Inside a gas purifier, a felt disc 1.5 mm thick separates two beds of carbon granules in a tube. The tube's bore is 84.9 mm, honed and polished, plain from end to end, and must stay so. Take the felt's top face as datum. We need something on that face that keeps the felt's edge down all round, so it cannot tilt and let granules past while the upper bed is poured, or in transit. The lower bed weighs 285 g, and a 10 g knock with the unit upside down pushes up with about 28 N. It has to be lowered through about 90 mm of open bore without scraping it. Gas must pass freely through the middle, and the upper granules fill the space above and within. Clean dry gas, 50 °C, one bake at 150 °C. One per purifier, 2,000 a year.

With no groove allowed, the part has to hold by its own spring. I use an open ring of flat 301 spring wire, 5 mm wide and 3 mm high, coiled on edge 3 mm larger than the bore on average. It is coiled slightly oval, about 88.5 mm across and 86.5 mm from its back to its ends, so that it is round once closed to the bore. Fitted, it should press outward with about 590 N in all. At a friction coefficient of 0.2 that holds 118 N, against the 28 N knock. Fitted, the wire is stressed to an estimated 600 MPa. Closed a further 3.5 mm at the gap for lowering, it briefly reaches about 820 MPa, still below the 965 MPa or so at which full-hard 301 yields.

The ring covers 350°, leaving a gap of about 7 mm at mid-width. Closing half of that gap takes the diameter 0.7 to 1.3 mm below the bore, so the ring goes down without touching. A ring coiled round would scrape: pinched at its ends it turns oval, and would still measure about 85.1 mm from back to gap. A 2 mm hole near each end takes the pliers. The opening inside is 75 mm, which leaves most of the bore free for gas. After drilling it is tumbled, to remove edges that could scratch the wall, and passivated.

The model, in CadQuery:

```python
"""Expanding ring, drawn as fitted, 0.1 mm over the bore for its press; z = 0 is the felt's top face.

Do not coil it to this size: free, it is about 3 mm larger than the bore, with a gap of about 16 mm.
"""

import math

import cadquery as cq

BODY_D = 88.9
WALL = 2
BODY_BORE = BODY_D - 2 * WALL
RING_D = BODY_BORE + 0.1
RING_T, RING_W, RING_ANGLE = 3, 5, 350
PLIER_D, PLIER_ANGLE = 2, 11

middle = (RING_D - RING_W) / 2
gap_y = RING_D * math.tan(math.radians(180 - RING_ANGLE / 2))

ring = cq.Workplane("XY").circle(RING_D / 2).circle(RING_D / 2 - RING_W).extrude(RING_T)
gap = (
    cq.Workplane("XY")
    .polyline([(0, 0), (RING_D, -gap_y), (RING_D, gap_y)])
    .close()
    .extrude(RING_T)
)
plier_holes = (
    cq.Workplane("XY")
    .polarArray(middle, -PLIER_ANGLE, 2 * PLIER_ANGLE, 2)
    .circle(PLIER_D / 2)
    .extrude(RING_T)
)

result = ring.cut(gap).cut(plier_holes)
```
